When a crane pulls at an angle on a towed body, the foot of its lifting post must be held fore and aft. One strut on each side does this, four a year in all. From the strut's upper end, on the aft block's front face, the lower end lies 294 mm forward, 311 mm outboard and 333 mm down, on the back face of a 12 mm plate. Both faces are square to the hull's length, and both parts are weldable aluminium. The worst pull puts 8.3 kN along the strut, in either direction. Buoyancy foam leaves 17 mm on each side of its centreline. It stands in seawater.

The ends are √(294² + 311² + 333²) = 542 mm apart. A 25 mm round bar of 6061-T6 carries 8.3 kN at 17 MPa. As a pin-ended strut it buckles at π² × 69,000 × 19,175 / 542² = 44 kN, five times the load, and it leaves 4.5 mm to the foam.

Round bar has no wrong way up, so one saw setting does everything. Both faces are square to the hull, so the two cuts are parallel, tilted 57.2° from square. The same piece then fits port and starboard. Solid bar also has no inside to flood or seal. The slanting cuts give long oval ends, which leave more length for the fillet weld than a square cut would.

CAD program (CadQuery, mm):

```python
"""Aft brace. The bar lies along z with its middle on the origin, not as it stands in the hull."""

import math
import cadquery as cq

POST_X = (1875, 3000)
FRAME_T = 12
SADDLE_X = (2200, 2540)
BLOCK = (50, 100, 66)
BRACE_D, BRACE_HEAD, BRACE_FOOT = 25, (27, 335), (338, 2)  # diameter, then each end's place outboard and up from the hull's axis; 17 MPa at 8.3 kN along the bar
BRACE_X = [(POST_X[0] + BLOCK[0] / 2, SADDLE_X[0] - FRAME_T / 2), (POST_X[1] - BLOCK[0] / 2, SADDLE_X[1] + FRAME_T / 2)]


def brace_ends(bay, side):
    """The middles of a brace's cuts, on the block and on the plate, in the hull's coordinates: x forward, y to port, z up."""
    return [cq.Vector(x, side * y, z) for x, (y, z) in zip(BRACE_X[bay], (BRACE_HEAD, BRACE_FOOT))]


def brace_cut(bay):
    """A brace's length, and the mitre of its two parallel cuts."""
    head, foot = brace_ends(bay, 1)
    length = (foot - head).Length
    return length, math.degrees(math.acos(abs(foot.x - head.x) / length))


bay = 0

length, mitre = brace_cut(bay)
rise = BRACE_D * math.tan(math.radians(mitre))

# the side view between the two cuts, wider than the bar
mitred = (
    cq.Workplane("XZ")
    .polyline([
        (-BRACE_D, -length / 2 - rise),
        (BRACE_D, -length / 2 + rise),
        (BRACE_D, length / 2 + rise),
        (-BRACE_D, length / 2 - rise),
    ])
    .close()
    .extrude(BRACE_D, both=True)
)

bar = cq.Workplane("XY").circle(BRACE_D / 2).extrude(length, both=True).intersect(mitred)

result = bar
```
